- Locks one telescoping leg of a sawhorse, and is released by a thumb.
- Datum: its axle, a 4 mm rivet between two ears 22.4 mm apart; the wall behind is 7.5 mm from the axle, meets the ears in bends of 1.25 mm inside radius, and ends 11 mm below the axle. The tube behind the wall, 9 mm from the axle, ends 18.5 mm below it.
- The sliding leg's face, 1.21 mm steel, passes 10.3 mm from the axle on the same side. Its notches are 11.5 mm wide and 4 mm high at the face. The edge that carries the load lies 27.3 mm below the axle and pushes upward.
- Engage at least 2 mm past the steel; clear it by at least 1 mm when released. The leg may be pushed down 1 mm on release.
- Load must never open the lock: 475 N, with 710 N for proof.
- A torsion spring, 16 mm wide, sits round the axle and shuts the lever. A thumb may press with 100 N.
- Needed: 200,000 a year, used with gloves, outdoors.

The load should pull the lock shut, so the tooth's angle comes first. The paddle leans 38 degrees off the leg, and the lip below it is bent by 64, which leaves the tooth rising 12 degrees inward. The force on it then passes about 4 mm inside the axle and draws the tooth in.

The tooth is 7.5 mm wide and 4 mm long, and reaches 2.7 mm past the steel. The 13 mm lip behind it is wider than the notch, so its shoulders rest on the face and set the depth. At 13 degrees open the tooth clears by 2.4 mm. There a heel on the cheeks meets the bends beside the wall, so a hard thumb can't strain the spring.

The lip's root is the weakest place: in 2.28 mm sheet, about 485 N × 4.5 mm over 13 × 2.28² / 6 is 194 MPa, under the 235 of S235. The proof load passes that at the surface, so the set is to be tested. Two cheeks stiffen the paddle and leave 17 mm for the spring. It is made in a progressive die.

The model, in CadQuery:

```python
"""Lever, drawn with its paddle upright; in place the paddle's top leans 38 degrees away from the leg.

Origin on the axle; the paddle looks toward -y and ends below in the lip with its tooth.
"""

from math import acos, atan2, cos, hypot, radians, sin, tan
import cadquery as cq

TUBE = 25.4
SLIDER = 22.8
AXLE_OUT = 9
AXLE_HOLE = 4.4
LEVER_W, LEVER_T, LEVER_R, LEVER_EYE = 21.6, 2.28, 1.85, 5.6
PADDLE_LEAN, PADDLE_OUT, PADDLE_UP, PADDLE_DOWN = 38, 12.5, 32, 26
LIP_BEND, LIP_W = 64, 13  # the load on the tooth then passes 4 inside the axle, and draws the lever shut
TOOTH_W = 7.5
TOOTH_L = 4
TOOTH_R = 2
HEEL, WAIST = (10.5, 5.5), (-4.5, -12)  # the heel meets the bends beside the wall when the lever is open, the waist clears the wall when shut
AXLE_Y = TUBE / 2 + AXLE_OUT
LEAN, TOOTH_RISE = radians(PADDLE_LEAN), radians(PADDLE_LEAN + LIP_BEND - 90)
LIP_L = (AXLE_Y - SLIDER / 2 + PADDLE_OUT * cos(LEAN) - PADDLE_DOWN * sin(LEAN)) / cos(TOOTH_RISE)  # its shoulders rest on the sliding leg's face
LEVER_BEND = LEVER_R + LEVER_T
LIP_SETBACK = LEVER_BEND * tan(radians(LIP_BEND / 2))
CHEEK_DOWN = PADDLE_DOWN - LIP_SETBACK - 0.5


def channel(width, depth, height, t, r):
    """Upright U channel, its back on the x axis and its legs toward +y."""
    outside = (
        cq.Workplane("XY")
        .box(width, depth, height, centered=(True, False, False))
        .edges("|Z and <Y")
        .fillet(r + t)
    )
    inside = (
        cq.Workplane("XY", origin=(0, t, 0))
        .box(width - 2 * t, depth, height, centered=(True, False, False))
        .edges("|Z and <Y")
        .fillet(r)
    )
    return outside.cut(inside)


def tangent(point, r, side):
    """Where a line from the point touches the circle of radius r about the origin."""
    angle = atan2(point[1], point[0]) + side * acos(r / hypot(*point))
    return r * cos(angle), r * sin(angle)


def lever_cheek():
    """Side view of the lever's cheeks, about the axle, extruded across the lever."""
    return (
        cq.Workplane("YZ")
        .workplane(offset=-LEVER_W)
        .moveTo(-PADDLE_OUT, -CHEEK_DOWN)
        .lineTo(LEVER_BEND - PADDLE_OUT, -CHEEK_DOWN)
        .lineTo(*WAIST)
        .lineTo(*tangent(WAIST, LEVER_EYE, 1))
        .tangentArcPoint(tangent(HEEL, LEVER_EYE, -1), relative=False)
        .lineTo(*HEEL)
        .lineTo(LEVER_BEND - PADDLE_OUT, PADDLE_UP)
        .lineTo(-PADDLE_OUT, PADDLE_UP)
        .close()
        .moveTo(0, 0)
        .circle(AXLE_HOLE / 2)
        .extrude(2 * LEVER_W)
        .edges(">Y")
        .fillet(1)
    )


lip = cq.Plane(
    origin=(0, -PADDLE_OUT, -PADDLE_DOWN),
    xDir=(1, 0, 0),
    normal=(0, cos(radians(LIP_BEND)), sin(radians(LIP_BEND))),
)


def lip_point(along, up):
    """Side view (y, z) of a point on the lip, along it from the bend and up from its underside."""
    point = lip.toWorldCoords((0, along, up))
    return point.y, point.z


lever = (
    channel(LEVER_W, PADDLE_OUT + HEEL[0], CHEEK_DOWN + PADDLE_UP, LEVER_T, LEVER_R)
    .translate((0, -PADDLE_OUT, -CHEEK_DOWN))
    .intersect(lever_cheek())
)

web = (
    cq.Workplane("YZ")
    .workplane(offset=-LIP_W / 2)
    .moveTo(-PADDLE_OUT, -CHEEK_DOWN)
    .lineTo(-PADDLE_OUT, LIP_SETBACK - PADDLE_DOWN)
    .tangentArcPoint(lip_point(LIP_SETBACK, 0), relative=False)
    .lineTo(*lip_point(LIP_L, 0))
    .lineTo(*lip_point(LIP_L, LEVER_T))
    .lineTo(*lip_point(LIP_SETBACK, LEVER_T))
    .tangentArcPoint((LEVER_T - PADDLE_OUT, LIP_SETBACK - PADDLE_DOWN), relative=False)
    .lineTo(LEVER_T - PADDLE_OUT, -CHEEK_DOWN)
    .close()
    .extrude(LIP_W)
)

tooth = (
    cq.Workplane(lip)
    .moveTo(0, LIP_L + TOOTH_L / 2)
    .rect(TOOTH_W, TOOTH_L)
    .extrude(LEVER_T)
    .faces(">Y")
    .edges("not |X")
    .fillet(TOOTH_R)
)

result = lever.union(web).union(tooth)
```
